Loading ramps for wheelchairs slide out from under a platform floor. Each ramp's rear end runs on two plastic rollers, one on either side, and each roller needs a track.

Datum: the roller's axis in the stowed position.
- Roller: 34 mm diameter, 15 mm wide, its edges chamfered by 1.5 mm. It travels 851 mm straight forward.
- At the side: a steel tube 60 mm high, its face 4.5 mm from the roller's outer end. It carries the guide, but ends 780 mm ahead of the axis.
- Below: tops of the frame's cross tubes, 20 mm under the axis. The foremost one reaches from 780 to 840 mm ahead, and carries the guide's front. Above: the floor's underside, 40 mm over the axis; from 786 mm ahead it slopes down, to 23 mm over it at the front edge.
- A frame member 17 mm behind the axis stops the roller at the rear. A separate stop closes the front, 868 mm ahead.
- Load: up to 950 N on one roller, pressing down while a chair is on the ramp.
- 600 a year.

The roller must be held from below with a load on the ramp and from above when the drawn-out ramp is lifted. A channel does both. The 3 mm between the roller and the cross tubes sets the sheet thickness, so the lower flange fills that space exactly.

It is folded from S235 with two bends, 42 mm high and 18 deep. The inside is 36 mm high and gives the 34 mm roller 2 mm of play, enough for paint and grit. The 3 mm web is welded to the tube and leaves 1.5 mm beside the roller. Ahead of the tube's end, the guide is welded to the foremost cross tube.

The roller's load acts about 9 mm from the web: 950 x 9 = 8.55 N m. With the ramp drawn out, the roller stands 11 mm ahead of the foremost cross tube, on the 27 mm of guide that overhang it. Spread over those 27 mm of flange alone, that is about 211 MPa, below the 235 MPa yield; the cross tube's edge takes a part of it. The length is 884 mm, a millimetre less than the travel plus one roller, with both ends open.

The model, in build123d:

```python
"""Ramp guide. x runs from the side tube's face toward the ramp, y to the rear, z up; the stowed roller's axis is at y = 10, z = -1."""

import math
from build123d import *

SHOE = 3
GUIDE_U = (-857, 27)
GUIDE_H = 42
SIDE = Plane.YZ
FRONT = Plane.XZ


def heading(p, q):
    return math.degrees(math.atan2(q[1] - p[1], q[0] - p[0]))


def step(p, angle, along, left=0):
    """The point so far from p along a heading, and so far to its left."""
    c, s = math.cos(math.radians(angle)), math.sin(math.radians(angle))
    return (p[0] + along * c - left * s, p[1] + along * s + left * c)


def outline(corners):
    """A face from corners (p, q) or (p, q, radius)."""
    with BuildSketch() as face:
        Polygon(*[c[:2] for c in corners], align=None)
        for c in corners:
            if len(c) > 2:
                fillet(face.vertices().sort_by_distance((c[0], c[1], 0))[0], c[2])
    return face.sketch


def strip(line, t, r=None):
    """The section of a folded sheet: line is one face, the metal lies to its left (to its right if t is negative)."""
    r, near, far = r or abs(t), [line[0]], [step(line[0], heading(*line[:2]), 0, t)]
    for p, q, n in zip(line, line[1:], line[2:]):
        turn_by = (heading(q, n) - heading(p, q) + 180) % 360 - 180
        hollow = turn_by * t > 0
        near.append((*q, r + abs(t) * hollow))
        far.append((*step(q, heading(p, q) + turn_by / 2, 0, t / math.cos(math.radians(turn_by / 2))), r + abs(t) * (not hollow)))
    return outline(near + [line[-1], step(line[-1], heading(*line[-2:]), 0, t)] + far[::-1])


def slab(face, start, end=None, plane=SIDE, mode=Mode.ADD):
    """Extrudes a face between two levels along x (SIDE), y (FRONT) or a plane's normal; one level is a thickness, centred."""
    start, end = (-start / 2, start / 2) if end is None else sorted((start, end))
    way = -1 if plane is FRONT else 1
    extrude(plane.offset(way * start) * (outline(face) if isinstance(face, list) else face), end - start, dir=plane.z_dir * way, mode=mode)


with BuildPart() as guide:
    slab(strip([(18, -GUIDE_H / 2), (0, -GUIDE_H / 2), (0, GUIDE_H / 2), (18, GUIDE_H / 2)], -SHOE), *GUIDE_U, FRONT)

result = guide.part
```
